- Mounts a cooling fan across the rear end of a square air shroud.
- Datum: the fan's outlet face z = 0, forward positive, centred on the fan's axis, y up.
- Fan: 120 mm square, 0.6 kg, air opening 116 mm, M4 screws on a 105 mm square.
- Shroud: 137 mm square inside, ending at z = 0. Its side walls and the supports inside them leave a gap of 1.5 mm on each side, from 67 to 68.5 mm off the axis.
- M5 screws cross that gap at y = 47, z = 19 and 49, and at y = -47, z = 34.
- Five fan wires pass forward at x = 49, y = 64.5, in a rubber edge grommet 12 mm wide, fitted from above.
- Vibration: 25 m/s².
- Output: 3,000 a year.

The screws that hold the shroud already cross a 1.5 mm gap, so the plate uses them. Its two sides are bent forward as legs that fill the gap, and no further fasteners are needed. That fixes the sheet at 1.5 mm. It is DC01, laser-cut, bent and zinc plated.

The plate is 137 mm wide, to the shroud's inside, and 130 mm high. The legs are 56 mm long, which leaves 4 mm of metal beyond the farthest hole. Their holes are 6 mm, so M5 screws still enter when the bends are slightly off.

The opening is 116 mm, equal to the fan's, so no edge stands in the air stream. Four 4.5 mm holes take the fan's screws.

A notch 12 mm wide, open at the top, lets the grommet slide in with the wires already in it. A lip folds back 10 mm from the top edge. It is 84 mm wide and so ends 1 mm short of the notch.

The model, in CadQuery:

```python
"""Fan plate. z = 0 is the face that carries the fan; its legs reach forward inside the shroud, and its lip back over the fan."""

import cadquery as cq

SHROUD = 140
SHROUD_X = -162
SHROUD_L = 135
SHROUD_T = 1.5
SCREW_X, SHROUD_SCREWS = -263, [(-15, 47), (15, 47), (0, -47)]
PLATE_H, PLATE_LEG, LEG_HOLE, LIP_W, LIP_L, LIP_H = 130, 56, 6, 84, 10, 68.5
FAN_THROAT = 116
FAN_PITCH = 105
FAN_PLUG_Y = 49
NOTCH_W = 12
NOTCH_FLOOR = 61.5
FAN_X = SHROUD_X - SHROUD_L
CLEAR = {3: 3.4, 4: 4.5, 5: 5.5, 6: 6.6}


def square_of(pitch):
    return [(sx * pitch / 2, sy * pitch / 2) for sx, sy in ((1, 1), (-1, 1), (-1, -1), (1, -1))]


PLATE_HALF = SHROUD / 2 - SHROUD_T
LEG_HOLES = [(y, SCREW_X + x - FAN_X) for x, y in SHROUD_SCREWS]

t = SHROUD_T

channel = (
    cq.Workplane("XY")
    .box(2 * PLATE_HALF, PLATE_H, PLATE_LEG, centered=(True, True, False))
    .edges("|Y and <Z")
    .fillet(2 * t)
)
inside = (
    cq.Workplane("XY", origin=(0, 0, t))
    .box(2 * (PLATE_HALF - t), PLATE_H + 2, PLATE_LEG, centered=(True, True, False))
    .edges("|Y and <Z")
    .fillet(t)
)
lip = (
    cq.Workplane("YZ")
    .moveTo(LIP_H, -LIP_L)
    .vLineTo(-t)
    .tangentArcPoint((-2 * t, 2 * t))
    .hLineTo(PLATE_H / 2 - 2)
    .vLineTo(0)
    .hLineTo(LIP_H - 2 * t)
    .tangentArcPoint((t, -t))
    .vLineTo(-LIP_L)
    .close()
    .extrude(LIP_W / 2, both=True)
)

throat = cq.Workplane("XY").circle(FAN_THROAT / 2).extrude(t)
fan_holes = cq.Workplane("XY").pushPoints(square_of(FAN_PITCH)).circle(CLEAR[4] / 2).extrude(t)
notch = (
    cq.Workplane("XY", origin=(FAN_PLUG_Y, NOTCH_FLOOR, 0))
    .box(NOTCH_W, 10, t, centered=(True, False, False))
)
leg_holes = cq.Workplane("YZ").pushPoints(LEG_HOLES).circle(LEG_HOLE / 2).extrude(SHROUD, both=True)

result = (
    channel.cut(inside)
    .union(lip)
    .cut(throat)
    .cut(fan_holes)
    .cut(notch)
    .cut(leg_holes)
)
```
